A winch's pinion must be kept from running back when the crank is let go, and freed by one thumb. This part swings on a fixed journal, 9 mm in diameter and 5.5 mm long. From that pivot, with y towards the boat and z up, the pinion's axis is at (-1.5, 34.5). The pinion has ten teeth of module 2.75, is 34.4 mm over the tips, and when loaded has a tooth gap pointing down at 259.5°. A spring of 1 mm wire, with its tail already bent, hooks in 18 mm from the pivot at 134° and turns the part with up to about 90 Nmm. The frame's floor is 15.5 mm below the pivot, rises by nearly 3 mm at its edge and ends 16.5 mm to the user's side, where the thumb is. The tooth pushes with up to 1.8 kN. Outdoors; 50,000 a year.

Beak, pivot and thumb lever lie in one plane, so one flat blank does all three jobs: 5 mm 16MnCr5, blanked, case hardened and plated.

The beak lies on the teeth's line of action, so a loaded tooth draws it in instead of throwing it out. A ledge then meets the tooth's tip and limits the depth. The nose has a 1 mm radius and the notch 0.6 mm.

The boss has an 11 mm radius round a 9.2 mm bore, leaving 6.4 mm of metal. At 1.8 kN the journal's pressure is 1800 / (9 × 5) = 40 MPa.

The lever reaches about 45 mm to the user's side, well past the floor's edge. Against a spring torque of some 90 Nmm the thumb needs only about 2 N. Pushed down, the lever comes to rest on that edge, which serves as the stop.

The spring's eye is 4.5 mm wide, so that the finished tail can be hooked through.

The model, in CadQuery:

```python
"""Pawl. Drawn flat about its pivot, with x towards the boat, y up and the thickness along z. SHAFT, PIVOT and LEVER are measured from the frame's bottom corner on the user's side. The beak lies on the teeth's line of action, so a tooth draws it in from any depth, until the ledge meets the tooth's tip."""

import math

import cadquery as cq

SHAFT, PIVOT = (15, 53), (16.5, 18.5)
CRANK_TURN = -10.5
PAWL_T = 5
PAWL_BORE_PLAY = 0.2
PAWL_BOSS_R = 11
BEAK_TURN = CRANK_TURN + 270  # the gap between two teeth when the pinion has turned back onto the beak
BEAK = [(13.5, -1.6), (17, -4.9), (15.2, -7.7), (13.5, -12.2)]  # along and across that gap: nose, notch, ledge and throat
NOSE_R, NOTCH_FILLET = 1, 0.6
LEVER = [(-1.5, 44), (-4, 42.5), (-25.5, 38), (-28, 30.5), (-4.5, 27)]
PIVOT_D = 9
PAWL_EYE_D, PAWL_EYE_R, PAWL_EYE_TURN = 4.5, 18, 134  # wide enough to hook the finished tail through


def polar(r, angle, about=(0, 0)):
    a = math.radians(angle)
    return cq.Vector(about[0] + r * math.cos(a), about[1] + r * math.sin(a))


PAWL_EYE = polar(PAWL_EYE_R, PAWL_EYE_TURN, PIVOT)


def boss_tangent(point, side):
    """Where the line from a point touches the boss; side 1 is counterclockwise of the point, -1 clockwise."""
    turn = math.atan2(point.y, point.x) + side * math.acos(PAWL_BOSS_R / point.Length)
    return polar(PAWL_BOSS_R, math.degrees(turn))


def round_corners(body, radius, *points):
    edges = [
        body.edges("|Z").edges(cq.selectors.NearestToPointSelector((p.x, p.y, PAWL_T / 2))).val()
        for p in points
    ]
    return body.newObject(edges).fillet(radius)


beak = [
    polar(math.hypot(x, y), math.degrees(math.atan2(y, x)) + BEAK_TURN, SHAFT) - cq.Vector(PIVOT)
    for x, y in BEAK
]
lever = [cq.Vector(p) - cq.Vector(PIVOT) for p in LEVER]
under, back = boss_tangent(lever[-1], 1), boss_tangent(beak[0], -1)

pawl = (
    cq.Workplane("XY")
    .polyline([*beak, *lever, under])
    .threePointArc(polar(PAWL_BOSS_R, -45), back)
    .close()
    .extrude(PAWL_T)
)
pawl = round_corners(pawl, NOSE_R, beak[0], lever[0])
pawl = round_corners(pawl, NOTCH_FILLET, beak[1])
pawl = round_corners(pawl, 1.5, *lever[2:4])
pawl = round_corners(pawl, 4, *beak[2:], lever[1], lever[4])

result = (
    pawl.faces(">Z")
    .workplane(origin=(0, 0, 0))
    .hole(PIVOT_D + PAWL_BORE_PLAY)
    .pushPoints([PAWL_EYE - cq.Vector(PIVOT)])
    .hole(PAWL_EYE_D)
)
```
